The last gear stage of a stair chair's track drive needs its small wheel, 400 a year. It sits on a 14 mm gearbox shaft with a 5 × 5 × 16 mm key, against a shoulder 2 mm outside the side plate with 18.5 mm of shaft beyond it, and drives a gear of 70 teeth, module 2, 20°, whose axis is 88 mm away and whose 14 mm face lies 4 to 18 mm from the plate. A 14 × 1 mm circlip holds it on the shaft, in a groove that starts 16 mm from the shoulder. The shaft gives 32 N m rated and 45 N m at its current limit, at 36 rpm, with grease and some grit.

The centre distance fixes the teeth: 2 × 88 / 2 - 70 = 18, which a 20° hob cuts without undercut.

At 32 N m the tooth force is 32 / 0.018 = 1,780 N. The contact pressure is 475 × √(1,780 / (14 × 36) × 88 / 70) = 1,000 MPa. That is too much for a soft or merely tempered steel, so the wheel is 16MnCr5, hobbed and then case hardened. At 45 N m the tooth root sees 2,500 / (14 × 2 × 0.31) = 290 MPa, which the hardened tooth carries.

It is 16 mm wide, from the shoulder to the circlip's groove, which is level with the gear's outer face, so the whole 14 mm face meshes and the full key bears. The bore is ground after hardening, with a 0.5 mm chamfer where it goes onto the shaft. The keyway is 2.3 mm deep and leaves 6 mm of metal under the tooth roots. Teeth are cut 0.15 mm thin for backlash.

The model, in FreeCAD:

```python
"""Pinion. z = 0 is the end against the shaft's shoulder, 2 mm from the side plate; z points away from the plate."""

import math
import FreeCAD as App
import Part
from FreeCAD import Vector


def polar(r, angle):
    return Vector(r * math.cos(math.radians(angle)), r * math.sin(math.radians(angle)), 0)


MODULE = 2
PINION_TEETH = 18
BACKLASH = 0.15
PINION_W = 16
MOTOR_SHAFT_D = 14
KEY = (5, 16)
KEYWAY_DEPTH = 2.3


def toothed(module, teeth, backlash):
    """Involute teeth of 20 degrees, the first on +x."""
    pitch_r, pressure = module * teeth / 2, math.radians(20)
    base_r, tip_r, root_r = pitch_r * math.cos(pressure), pitch_r + module, pitch_r - 1.25 * module
    involute = lambda a: math.tan(a) - a
    thick = module * math.pi / 2 - backlash
    half = lambda r: math.degrees(thick / (2 * pitch_r) + involute(pressure) - involute(math.acos(min(base_r / r, 1))))
    low_r, edges = max(base_r, root_r), []
    radii = (low_r, (low_r + tip_r) / 2, tip_r)
    step = 360 / teeth
    for k in range(teeth):
        a = k * step
        rising = [polar(r, a - half(r)) for r in radii]
        falling = [polar(r, a + half(r)) for r in reversed(radii)]
        root = [polar(root_r, b) for b in (a + half(low_r), a + step / 2, a + step - half(low_r))]
        if low_r > root_r:
            edges.append(Part.LineSegment(polar(root_r, a - half(low_r)), rising[0]).toShape())
        edges.append(Part.Arc(*rising).toShape())
        edges.append(Part.Arc(rising[-1], polar(tip_r, a), falling[0]).toShape())
        edges.append(Part.Arc(*falling).toShape())
        if low_r > root_r:
            edges.append(Part.LineSegment(falling[-1], root[0]).toShape())
        edges.append(Part.Arc(*root).toShape())
    return Part.Face(Part.Wire(edges))


bore = MOTOR_SHAFT_D / 2

pinion = toothed(MODULE, PINION_TEETH, BACKLASH).extrude(Vector(0, 0, PINION_W))
pinion = pinion.cut(Part.makeCylinder(bore, 3 * PINION_W, Vector(0, 0, -PINION_W)))
# 0.5 mm chamfer on the bore at z = 0; the cone runs past both of its edges
pinion = pinion.cut(Part.makeCone(bore + 1, bore - 0.5, 1.5, Vector(0, 0, -0.5)))
keyway = Part.makeBox(bore + KEYWAY_DEPTH, KEY[0], 3 * PINION_W, Vector(0, -KEY[0] / 2, -PINION_W))
pinion = pinion.cut(keyway)  # keyway to DIN 6885

result = pinion
Part.show(result)
```
